Please design the swinging knife that does the cutting on a slope mower's rotor. Two hang below the ends of a bar.

Datum is the pivot, 270 mm from the rotor's axis. The pivot bolt has a 22 mm shoulder, 5.5 mm long, between its head and the bar's underside; the knife must swing freely on it. The bar's end is rounded to 30 mm radius round the pivot; from there the bar, 8 mm thick, widens to 92 mm at the rotor's axis. The outermost point must sweep an 800 mm circle.

The rotor turns clockwise from above at 2,250 rpm, and centrifugal force holds the knife out. On a stone it must fold back at least 90 degrees. It should also lift the grass for a clean cut. Expect sand, roots and stones. Knives are wear parts; new machines take 300 a year.

I make it from 5 mm wear steel of 450 HB, which leaves 0.5 mm of play on the 5.5 mm shoulder. The blank is laser-cut, bent, then ground.

From the pivot it reaches 127.6 mm, which brings its outer corners within 1 mm of the 800 mm circle. The leading edge has a 30° bevel ground from above, so the cutting edge is at the bottom. Behind it a wing turns up 35° and draws the grass upright. Its 13 mm inside radius suits this hard steel. The wing starts 55 mm out from the pivot, clear of the bar's rounded end, so the knife folds back 114 degrees before the wing meets the bar.

The blank has a round relief of 5 mm radius at the inner corner where the wing's bend starts, 55 mm out from the pivot and 16 mm behind its centre line. If that corner were sharp, bending and stones could start a crack there, and the wing could break off and be thrown. 49 mm of the blade's width remains beside the relief.

The knife weighs about 0.38 kg and pulls with 7.1 kN. Beside the 22.3 mm pivot hole 31.7 × 5 = 158 mm² remains, a stress of about 45 MPa.

The model, in FreeCAD:

```python
"""Knife tip. Swings back on its bolt when it strikes a stone."""

import math
import FreeCAD as App
import Part
from FreeCAD import Vector

UP = Vector(0, 0, 1)
CUT = 800
TIP_T = 5
TIP_PIVOT = 270
TIP_PIN = 22
TIP_W = 76
KNIFE_BEVEL = 30
WING = 35


def tan(degrees):
    return math.tan(math.radians(degrees))


def polygon(corners):
    """A face through the corners; (x, y, r) is a rounded one."""
    points = [Vector(c[0], c[1], 0) for c in corners]
    turns = []
    for i, (x, y, *radius) in enumerate(corners):
        p = points[i]
        if not radius:
            turns.append((p, None, p))
            continue
        r = radius[0]
        u = (points[i - 1] - p).normalize()
        v = (points[(i + 1) % len(points)] - p).normalize()
        half = u.getAngle(v) / 2
        reach = r / math.tan(half)
        middle = p + (u + v).normalize() * (r / math.sin(half) - r)
        turns.append((p + u * reach, middle, p + v * reach))
    edges = []
    for i, (first, middle, last) in enumerate(turns):
        edges.append(Part.LineSegment(turns[i - 1][2], first).toShape())
        if middle is not None:
            edges.append(Part.Arc(first, middle, last).toShape())
    return Part.Face(Part.Wire(edges))


def flange(start, end, angle, thickness, length, corner=5, radius=None):
    """A bend with a plain flange on it."""
    radius = radius or thickness
    a, b = Vector(*start), Vector(*end)
    up = UP * thickness
    way = (a - b).normalize()
    centre = a + UP * (thickness + radius)
    bend = Part.Face(Part.makePolygon([a, b, b + up, a + up, a])).revolve(centre, way, angle)

    width = (a - b).Length
    leg = polygon([(0, 0), (width, 0), (width, length, corner), (0, length, corner)]).extrude(up)
    leg.Placement = App.Placement(b, App.Rotation(way, UP.cross(way), UP, "XYZ"))
    leg.rotate(centre, way, angle)
    return bend.fuse(leg)


KNIFE_BEND = 13
KNIFE_RELIEF = 5  # radius
TIP_L = math.sqrt((CUT / 2) ** 2 - (TIP_W / 2 + 6) ** 2) - TIP_PIVOT
TIP_EDGES = [((20, -TIP_W / 2, 0), (TIP_L + 5, -TIP_W / 2, 0))]  # the rotor turns clockwise from above


def bevel(edge, thickness):
    """The wedge that grinds a cutting edge; the steel lies left of its direction."""
    start, end = (Vector(*p) for p in edge)
    way = (end - start).normalize()
    top = start + UP * (2 * thickness)
    inner = top + UP.cross(way) * (2 * thickness / tan(KNIFE_BEVEL))
    return Part.Face(Part.makePolygon([start, inner, top, start])).extrude(end - start)


def knife_tip_blank():
    back = TIP_W / 2 - 22
    tip = polygon([(-28, -27, 26), (25, -27), (40, -TIP_W / 2), (TIP_L, -TIP_W / 2), (TIP_L, back), (55, back), (25, 27, 20), (-28, 27, 26)]).extrude(UP * TIP_T)
    tip = tip.cut(Part.makeCylinder(TIP_PIN / 2 + 0.15, TIP_T + 2, Vector(0, 0, -1)))
    wing = flange((TIP_L, back, 0), (55, back, 0), WING, TIP_T, 24, corner=8, radius=KNIFE_BEND)  # lift wing
    tip = tip.fuse(wing).removeSplitter()
    # a sharp corner at the bend's start could crack
    return tip.cut(Part.makeCylinder(KNIFE_RELIEF, 60, Vector(55, back, -10)))


blank = knife_tip_blank()
result = blank.cut(bevel(TIP_EDGES[0], TIP_T))
Part.show(result)
```
